Behind a compressor's front door two belts run at π × 0.125 m × 2890 / 60 s = 19 m/s. Fingers must stay out, air must get in, and the mechanic must be able to take the guard off with hand tools.

Datum: the motor shaft's axis on the front of the guard's back plate; x right, z forward, in mm. The air end's shaft is at x 360. Both pulleys are 129 across their rims, and the longer shaft ends at z 43. The motor shifts 25 left and 20 right. At x 474 the back plate folds forward, then back to the left as a lip, x 430 to 474, with its face at z 56.8. M6 nuts sit in the plate at x −109 and in the lip at x 442, 55 above and below the axis. The door opening runs from x −156 to 452; the posts beside it reach back to z 74. We make 400 a year.

The guard is a tray of 1.2 mm DC01, cut by laser and folded, so it needs no press tool. It is 571 mm long, 162 high and 58 deep. That leaves 15 mm above and below the pulley rims, and 6 mm beside the motor's pulley when the motor is fully out.

Its right end reaches 22 mm behind the door post, so it can't come straight forward. That end is therefore left open; the back plate's fold closes it. With four bolts out, the guard slides 28 mm left, past the post, and comes out through the door. A wall at that end would catch on the fold. On the left, a 24 mm ear lies on the back plate and takes two of the bolts.

The face has 48 slots of 6 x 56 mm for air. ISO 13857 asks for 10 mm behind a slot of that width, and the nearest shaft end is 13.8 mm away.

CAD program (build123d, mm):

```python
"""Belt guard. It is open at the air end, so that it slides out from behind the post and comes off through the front door.
Its origin is the middle of the tray's front face, at x 188.5, z 58 from the brief's datum; here x runs right, y down and z back."""

import math
from build123d import *

UP = (0, 0, 1)
BOTH = (-1, 1)
HOME = Location()
CUT = Mode.SUBTRACT
PANEL_T = 1.2
GUARD_X, GUARD_H, GUARD_DEPTH, GUARD_EAR, GUARD_LIP, GUARD_BOLT_Y = (205, 776), 162, 58, 24, 44, 55


def grid(xs, ys):
    return [(x, y) for x in xs for y in ys]


def rounded_path(points, radii, closed=False):
    """Lines from point to point, with an arc at each corner that has a radius."""
    points, corners = [Vector(p) for p in points], []
    for k, (p, radius) in enumerate(zip(points, radii)):
        if not radius:
            corners.append((p, None, p))
            continue
        back, on = (points[k - 1] - p).normalized(), (points[(k + 1) % len(points)] - p).normalized()
        half = math.acos(back.dot(on)) / 2
        leg = radius / math.tan(half)
        corners.append((p + back * leg, p + (back + on).normalized() * (radius / math.sin(half) - radius), p + on * leg))
    edges = []
    for k, (start, middle, end) in enumerate(corners):
        if middle is not None:
            edges.append(Edge.make_three_point_arc(start, middle, end))
        following = corners[(k + 1) % len(corners)][0]
        if (closed or k < len(corners) - 1) and (following - end).length > 1e-6:
            edges.append(Edge.make_line(end, following))
    return edges


def outline(points):
    """A closed outline in XY from (x, y) or (x, y, corner radius)."""
    return Wire(rounded_path([p[:2] for p in points], [p[2] if len(p) > 2 else 0 for p in points], closed=True))


def oblong(x, y, width, height, radius=0):
    return outline([(x + a * width / 2, y + b * height / 2, radius) for a, b in ((-1, -1), (1, -1), (1, 1), (-1, 1))])


def bosses(d, starts, direction, length, mode=Mode.ADD):
    add([Solid.make_cylinder(d / 2, length, Plane(Vector(p), z_dir=direction)) for p in starts], mode=mode)


def round_bar(d, z0, z1, centres=((0, 0),), mode=Mode.ADD):
    bosses(d, [(x, y, min(z0, z1)) for x, y in centres], UP, abs(z1 - z0), mode)


def holes(d, z0, z1, centres=((0, 0),)):
    round_bar(d, z0, z1, centres, CUT)


def bent_section(points, t, r=None):
    """The section of a folded sheet: the points run along one face, the metal lies to their left, r is the inside radius."""
    r, points = r or t, [Vector(p) for p in points]
    normals = [Vector(UP).cross((b - a).normalized()) for a, b in zip(points, points[1:])]
    far = [p + (a + b) * (t / (1 + a.dot(b))) for p, a, b in zip(points, normals[:1] + normals, normals + normals[-1:])]
    lefts = [a.cross(b).Z > 0 for a, b in zip(normals, normals[1:])]
    near_side = rounded_path(points, [0, *(r + t if left else r for left in lefts), 0])
    far_side = rounded_path(far, [0, *(r if left else r + t for left in lefts), 0])
    return Wire([*near_side, Edge.make_line(points[-1], far[-1]), *far_side[::-1], Edge.make_line(far[0], points[0])])


def tray(length, width, t, walls, pierced=(), place=HOME):
    """A folded sheet, length x width outside, its face on z = 0, inside radius t, corners relieved.
    walls: {side: (height, lip)} for "+x", "+y", "-x", "-y"; a lip folds inward, a negative one outward."""
    bend = 2 * t
    sides = ("+x", "+y", "-x", "-y")
    reach = dict(zip(sides, (length / 2, width / 2) * 2))
    flat = {s: reach[s] - bend * (s in walls) for s in sides}
    plate = outline([(-flat["-x"], -flat["-y"]), (flat["+x"], -flat["-y"]), (flat["+x"], flat["+y"]), (-flat["-x"], flat["+y"])])
    solids = [Solid.extrude(Face(plate, list(pierced)), (0, 0, t))]
    for side, (height, lip) in walls.items():
        k, u = sides.index(side), reach[side]
        beside = sides[k - 1], sides[(k + 1) % 4]
        line = [(u - bend, 0), (u, 0), (u, height - t * (lip < 0))] + [(u - lip, height - t * (lip < 0))] * bool(lip)
        wall = Solid.extrude(Plane.XZ.offset(flat[beside[0]]) * Face(bent_section(line, t)), (0, flat[beside[0]] + flat[beside[1]], 0))
        for sign, other in zip(BOTH, beside):
            if other in walls:  # the wall runs on to close the corner
                wall += Solid.make_box(t, t - 0.2, height - bend * (1 + bool(lip)), Plane((u - t, sign * flat[other] - (t - 0.2) * (sign < 0), bend)))
                if side[1] == "y" and lip > 0 and walls[other][1] > 0:  # its lip stops short of the punch that folds the next wall
                    notch = height + 40
                    wall -= Solid.make_box(lip + 1, notch, bend, Plane((u - lip, sign * reach[other] - notch * (sign > 0), height - bend)))
        solids.append(Rot(0, 0, 90 * k) * wall)
    add([place * s for s in solids])


GUARD_L = GUARD_X[1] - GUARD_X[0]
EAR_BOLTS, LIP_BOLTS = [grid([x], (-GUARD_BOLT_Y, GUARD_BOLT_Y)) for x in (-(GUARD_L + GUARD_EAR) / 2, (GUARD_L + GUARD_EAR) / 2 - GUARD_LIP)]

slots = [oblong(20 * i, 35 * s, 6, 56, 3) for i in range(-12, 12) for s in BOTH]
with BuildPart() as guard:
    tray(GUARD_L, GUARD_H, PANEL_T, {"+y": (GUARD_DEPTH, 0), "-y": (GUARD_DEPTH, 0), "-x": (GUARD_DEPTH, -GUARD_EAR)}, slots)
    holes(7.5, 0, GUARD_DEPTH, EAR_BOLTS + LIP_BOLTS)

result = guard.part
```
